Each end of a laser engraver's gantry rolls on three wheels along a 20 mm square beam, and this part ties the inner ends of their M5 bolts together. From the plate's middle and the beam's centreline, two bolts stand at ±30.5 mm, 20 mm up. The third is 0.6 mm to the rear and 20 mm down, and shifts by up to 0.5 mm when its wheel is adjusted. Between the beam's inner face and the passing carriage there are 5.2 mm. A 16 mm coupling turns 57.5 mm above the centreline. The part also ends the gantry's rearward travel: it must meet the upper front edge of a cross beam, level with the side beam's top, when its middle is 34.5 mm short of that beam's face. The drive can push with 44 N. At two per machine, 40,000 are needed yearly.

A flat plate does everything asked, so I stamp it from 2 mm 5052-H32. That leaves room in the 5.2 mm gap for running clearance on both sides.

Rounded lobes of 11 to 12 mm radius surround the bolts. The upper holes are 5.2 mm and locate the plate. The lower one is 6 mm, which gives its bolt the 0.5 mm it needs for adjustment.

Between the lobes each side is drawn in, and the sloping flank is the travel stop. It leans about 42° from the horizontal, so a 44 N push also lifts the gantry with about 48 N, which the wheel under the beam takes. The top edge is hollowed to 27 mm above the centreline at its middle, well below the coupling. The flanks are alike front and rear, and the same stamping serves both ends of the gantry.

The model, in CadQuery:

```python
"""Inner plate. x runs to the rear from its middle, and y up from the table, which lies 70 mm below the beam's centreline."""

import math
import cadquery as cq

FRAME_H = 80
BEAM = 20
BEAM_Z = FRAME_H - BEAM / 2
WHEEL_SPAN, WHEEL_RISE = 61, 20
ECCENTRIC = 0.6
UPPER_WHEEL_Z, LOWER_WHEEL_Z = BEAM_Z + WHEEL_RISE, BEAM_Z - WHEEL_RISE
WHEELS = [(-WHEEL_SPAN / 2, UPPER_WHEEL_Z), (WHEEL_SPAN / 2, UPPER_WHEEL_Z), (ECCENTRIC, LOWER_WHEEL_Z)]
INNER_T = 2
LOBE_R = 12


def mirrored(half):
    """Closes the right half of an outline, or a list of circles, about x = 0."""
    return [*half, *[(-x, *rest) for x, *rest in reversed(half) if x]]


def tangent(a, b):
    """Where the line from circle a to circle b touches each. A positive radius is passed anticlockwise."""
    heading = math.atan2(b[1] - a[1], b[0] - a[0]) - math.asin((b[2] - a[2]) / math.dist(a[:2], b[:2]))
    return [(x + r * math.sin(heading), y - r * math.cos(heading)) for x, y, r in (a, b)]


def round_circles(circles):
    """The outline that runs from circle to circle."""
    runs = [tangent(a, b) for a, b in zip(circles, circles[1:] + circles[:1])]
    sketch = cq.Workplane("XY").moveTo(*runs[0][0])
    for (_, end), (start, _) in zip(runs, runs[1:] + runs[:1]):
        sketch = sketch.lineTo(*end).tangentArcPoint(start, relative=False)
    return sketch.close()


INNER_WAIST, INNER_LOBE = (33, 54, -18), (WHEEL_SPAN / 2, UPPER_WHEEL_Z + 1, LOBE_R - 1)  # the flank between them is the rear stop
INNER_PLATE = mirrored([(0, LOWER_WHEEL_Z, LOBE_R), INNER_WAIST, INNER_LOBE, (0, 157, -60)])
INNER_HOLES = [*[(x, z, 5.2) for x, z in WHEELS[:2]], (*WHEELS[2], 6)]

blank = round_circles(INNER_PLATE)
for x, y, d in INNER_HOLES:
    blank = blank.moveTo(x, y).circle(d / 2)

result = blank.extrude(INNER_T)
```
